This upright forms the latch side of an air shower's door frame. Entry and exit frames mirror each other, and one part must serve both. Heights are from the building floor, x from the doorway's middle, depths from the frame's outer face.

- The cabinet's side wall is at x = −395 mm. Its 8 mm holes are at heights 150, 560, 1790 and 1910 mm, 22.5 mm deep. M5 screws come through from the cabinet.
- The frame is 45 mm deep. The door's edge is at x = −362 mm.
- A door stop is welded on at x = −365 mm, 35 to 45 mm deep.
- The header is 30 mm high, its end cut at 45° from (−365, 2010) to (−395, 2040).
- The foot stands on 2 mm of sealant over a tread at 51.2 mm.
- A 500 N tug on the locked door puts 413 N on the lock. This jamb's share is 413 × 650 / 760 = 353 N outward, at height 2025 mm.
- Alcohol wiping; 400 a year.

Between cabinet wall and door edge there are 33 mm. A 30 × 45 mm tube fills the frame's depth and leaves the door a 3 mm gap.

The tube is 1986.8 mm long on its outer side. Its top is mitred at 45° to meet the header, so the welded corner leaves no open tube end for dust. The foot is cut square for the sealant.

The screws arrive from the cabinet, and nobody can hold a nut inside a closed tube. The 2 mm wall alone would give an M5 thread only two and a half turns. Four holes therefore take M5 rivet nuts, countersunk so that the jamb lies flat on the cabinet. They sit at mid-depth, so the same jamb fits either end.

The tug bends the jamb above its top screw: 353 × 115 = 40,600 N mm over 3,340 mm³, or 12 MPa.

Stainless 304 tube is sawn and drilled, welds to the rest of the frame, and needs no paint under alcohol.

The model, in CadQuery:

```python
"""Latch jamb.

The origin is the middle of its foot: 53.2 mm above the building floor, at x = -380 mm in the doorway and 22.5 mm deep.
Here +x points to the cabinet, opposite to the doorway's x.
"""

import cadquery as cq

BASE_H = 50
CEILING = 2040
T = 1.2
RIVET_NUT_HOLE = 7
RIVET_NUT_HEAD = 9
FIT_PLAY = 2  # height of the sealant between tread and foot
FLOOR = BASE_H + T
FRAME_SCREW_Z = (150, 560, 1790, 1910)
TUBE_T = 2
FRAME_W, FRAME_D = 30, 45
HEADER_Z = CEILING - FRAME_W / 2
JAMB_LOW = FLOOR + FIT_PLAY  # on a bed of sealant


def tube(w, h, wall, length):
    outer = cq.Workplane("XY").rect(w, h).extrude(length).edges("|Z").fillet(1.5 * wall)
    inner = (
        cq.Workplane("XY")
        .rect(w - 2 * wall, h - 2 * wall)
        .extrude(length)
        .edges("|Z")
        .fillet(0.5 * wall)
    )
    return outer.cut(inner)


def nut_seats(body, plane, places):
    """Countersunk holes for rivet nuts in one wall of a tube."""
    return (
        body.copyWorkplane(plane)
        .pushPoints(places)
        .cskHole(RIVET_NUT_HOLE, RIVET_NUT_HEAD, 90, depth=TUBE_T)
    )


mitre_z = HEADER_Z - JAMB_LOW
mitre = (
    cq.Workplane("XZ")
    .polyline([
        (-FRAME_W, mitre_z - FRAME_W),
        (FRAME_W, mitre_z + FRAME_W),
        (-FRAME_W, mitre_z + FRAME_W),
    ])
    .close()
    .extrude(FRAME_D, both=True)
)

jamb = tube(FRAME_W, FRAME_D, TUBE_T, CEILING - JAMB_LOW).cut(mitre)
jamb = nut_seats(
    jamb,
    cq.Workplane("YZ", origin=(FRAME_W / 2, 0, 0)),
    [(0, z - JAMB_LOW) for z in FRAME_SCREW_Z],
)

result = jamb
```
